- Holds a stereo camera in the front bar of a small drone, and shields its face.
- Datum: the middle of the camera's face; y sideways, z up.
- Camera face: 102 x 18 mm, flush with the bar. Behind it a foam pad must stay squeezed by 0.5 mm.
- Lens barrels: 7.8 mm, at y = -21 and 43. They stand 1.6 mm proud, and the glass 2.2 mm. The view is very wide and must not be cut.
- Bar face: 112 mm wide, from z = -11 to 13.5.
- The bar has 1.7 mm pilots, 5.6 deep, for 2.2 x 6.5 mm thread-forming screws (heads 4.2 mm wide, 1.8 mm high) at y = -50, -5 and 23, z = ±12. The lower ones lie in 5 mm bosses that reach below the bar.
- It may stand at most 5 mm ahead of the bar.
- It touches walls now and then, so the glass must not be the foremost point.
- 150 a year.

The glass stands 2.2 mm out, so a 3 mm plate leaves it 0.8 mm behind the front. A flat wall meets the screws' heads first, 1.1 mm ahead of the glass, and then plastic.

So deep a plate would cut a wide view if its holes were straight. Each opening is 8.4 mm at the barrel and flares over the front 2 mm to 19 mm.

The plate covers the whole bar, 112 x 24.5 mm, and laps the camera's edges all round. Its flat back holds the camera against the foam.

The lower screws lie below the bar's edge, so small round ears of 5 mm carry them. At every screw the plate is sunk to 1.5 mm. The heads sit in these recesses but are 1.8 mm high, so they stand 0.3 mm proud of the front, 3.3 mm ahead of the bar. 5 mm of thread reaches into the 5.6 mm pilots.

PA12 is sintered with the face up. The piece is flat enough to mould, but 150 a year would not repay a tool.

The part in OpenSCAD (millimetres):

```openscad
// Bezel. x points ahead; the middle of the camera's face lies at (169, 0, -11.5).

$fn = 96;

CLEAR_2 = 2.4;  // clearance hole for a 2 mm thread
SKIN = 1.5;  // wall of the drone's sintered pieces
BAR_FACE = 169;
BAR_HALF = 56;
BAR_Z = -11.5;
BEZEL_T = 3;
STEREO_LENSES = [-21, 43];
BEZEL_SCREWS = [for (y = [-50, -5, 23], dz = [12, -12]) [y, BAR_Z + dz]];
LENS_R = 4.2;
FLARE_R = 9.5;
EDGE_R = 1;
eps = 0.01;

front = BAR_FACE + BEZEL_T;

// A cylinder that runs ahead from start.
module rod(d, start, length) {
    translate(start) rotate([0, 90, 0]) cylinder(d = d, h = length);
}

// Extrudes the (x, z) profile along y.
module bar() {
    rotate([90, 0, 0])
        linear_extrude(2 * BAR_HALF, center = true)
            polygon(concat(
                [[BAR_FACE, BAR_Z - 11]],
                [for (k = [0:24]) let (a = -90 + k * 90 / 24)
                    [front - EDGE_R + EDGE_R * cos(a), BAR_Z - 11 + EDGE_R + EDGE_R * sin(a)]],
                [[front, -1.5], [BAR_FACE + 1, 2], [BAR_FACE, 2]]
            ));
}

module lens_opening() {
    depth = BEZEL_T - 1;
    slope = (FLARE_R - LENS_R) / depth;
    rotate([0, 90, 0]) {
        cylinder(r1 = LENS_R, r2 = FLARE_R + slope * eps, h = depth + eps);
        translate([0, 0, -1 - eps]) cylinder(r = LENS_R, h = 2 + eps);
    }
}

module bezel() {
    difference() {
        union() {
            bar();
            for (s = BEZEL_SCREWS)
                rod(5, [BAR_FACE, s[0], s[1]], SKIN);
        }
        for (s = BEZEL_SCREWS) {
            rod(4.6, [BAR_FACE + SKIN, s[0], s[1]], BEZEL_T);
            rod(CLEAR_2, [BAR_FACE - eps, s[0], s[1]], SKIN + 2 * eps);
        }
        for (y = STEREO_LENSES)
            translate([BAR_FACE + 1, y, BAR_Z]) lens_opening();
    }
}

bezel();
```
